Eight hoses and cables hang in a loop beside a lifting mast. This part carries the clamp at the loop's fixed end, out beyond the edge of a steel plate.

Datum: the plate's edge (y = 0, outward positive) and the vertical plane of the lines (x = 0).

- Plate: 15 mm thick, its top free for 100 mm inward from the edge.
- Clamp: 240 mm long from the edge outward. Its flat side is at x = 25 mm, and its three M8 screws run along x at y = 18, 128 and 222 mm, 15 mm above the plate.
- A mast column slides up and down with its face at x = 60 mm.
- The plate is 400 mm wide and is brought in sideways between columns 620 mm apart.
- Hanging load: up to 100 N.
- One per machine, 30 a year.

With 240 mm standing out from a 400 mm plate, the assembly would not pass between columns 620 mm apart. The holder therefore has to go on after the plate is in place, so it is screwed and not welded.

Between the clamp's side at 25 mm and the moving column at 60 mm there are 35 mm. A 30 mm square bar in S235 fills that and leaves 5 mm clear. It is sawn to 325 mm: 240 beside the clamp and 85 on the plate. Its mid-height falls at the 15 mm that the clamp's screws need.

Three M8 threads cross it for the clamp. Two 9 mm holes, 20 and 70 mm in from the edge, take M8 screws down into the plate. At the outer one, 100 N at the far clamp screw gives 24 N m on 3150 mm³, or 8 MPa. All holes are drilled in a jig.

CAD program (CadQuery, mm):

```python
"""Yoke hose holder; the yoke is the steel plate. z = 0 lies 15 mm above the plate's top, at the height of the clamp's screws."""

import cadquery as cq

CLEAR = {4: 4.5, 5: 5.5, 6: 6.6, 8: 9, 10: 11, 12: 13.5, 16: 17.5, 20: 22}
HOLDER_L = 240
HOLDER_H = 30
HOSE_CLAMP_T = 25
HOLDER_SCREW = 8
HOLDER_SCREWS = (18, 128, 222)
YOKE_HOLDER_SCREWS = (-70, -20)  # down into the plate; the bar is screwed on once the plate lies between the columns

start = YOKE_HOLDER_SCREWS[0] - HOLDER_H / 2
holder = (
    cq.Workplane("XY", origin=(HOSE_CLAMP_T, start, -HOLDER_H / 2))
    .box(HOLDER_H, HOLDER_L - start, HOLDER_H, centered=False)
)
holder = holder.cut(
    cq.Workplane("YZ", origin=(HOSE_CLAMP_T, 0, 0))
    .pushPoints([(y, 0) for y in HOLDER_SCREWS])
    .circle(HOLDER_SCREW / 2)
    .extrude(HOLDER_H)
)
holder = holder.cut(
    cq.Workplane("XY", origin=(HOSE_CLAMP_T + HOLDER_H / 2, 0, -HOLDER_H / 2))
    .pushPoints([(0, y) for y in YOKE_HOLDER_SCREWS])
    .circle(CLEAR[HOLDER_SCREW] / 2)
    .extrude(HOLDER_H)
)

result = holder
```
